Sixty times a year we need a foot for the camera mast of a hoe. The mast is a 40 mm square tube with rounded corners. It stands upright in the part, against the flat front face of a 100 mm square steel bar that folds over by 109 degrees for the road. Two M12 bolts, 50 mm apart along the mast, clamp it with about 12 kN each; they run in separate threaded bosses, which can be welded on. Mast and camera weigh 5.5 kg, with their centre 500 mm above the part, and take shocks of 5 g. The camera measures sideways position, so the mast must not rattle either across or along the rows. It must lift out for repair.

A loose square tube has play in two directions, and a bolt on a flat side removes only one. I let both bolts push on a corner, along the diagonal. The mast then seats on the two opposite walls at once, and is located across the rows and along them.

The part is a piece of 50 × 50 × 4 S355 tube. Its 42 mm bore leaves 1 mm on each side, so a painted mast still lifts out. The outside gives a flat to weld to the bar and a square corner for the bosses. Two 13 mm holes go through that corner only, 25 mm above and below the middle.

At 100 mm long, it has ample hold. The shock moment is greatest about the lower end: 5.5 × 49 × (0.5 + 0.1) = 162 N m. Each bolt presses the mast on either wall with 12,000 × 0.71 = 8,500 N. To tip the mast off a wall about that end of the socket, the shock would have to overcome 8,500 × (0.025 + 0.075) = 850 N m. Sawing and drilling are all the work it needs.

The model, in build123d:

```python
"""Mast socket."""

from build123d import *

LEG_TUBE = (50, 50, 4, 7)  # width, height, wall, corner radius
CLEAR = {4: 4.5, 5: 5.5, 6: 6.6, 8: 9, 10: 11, 12: 13, 16: 17, 20: 20.5}  # holes for bolts
SOCKET_L = 100
SOCKET_BOLTS = (-25, 25)
X = Vector(1, 0, 0)
Y = Vector(0, 1, 0)
DIAGONAL = (X + Y).normalized()
UP = (Align.CENTER, Align.CENTER, Align.MIN)


def tube(section, plane=Plane.XY):
    width, height, wall, radius = section
    with BuildSketch(plane) as sketch:
        RectangleRounded(width, height, radius)
        RectangleRounded(width - 2 * wall, height - 2 * wall, radius - wall, mode=Mode.SUBTRACT)
    return sketch.sketch


def peg(at, axis, d, length, mode=Mode.ADD):
    with Locations(Plane(at, z_dir=axis)):
        Cylinder(d / 2, length, align=UP, mode=mode)


def bore(at, axis, d, length):
    peg(at, axis, d, length, Mode.SUBTRACT)


with BuildPart() as part:
    extrude(tube(LEG_TUBE), SOCKET_L / 2, both=True)
    for z in SOCKET_BOLTS:
        bore((0, 0, z), DIAGONAL, CLEAR[12], LEG_TUBE[0])

result = part.part
```
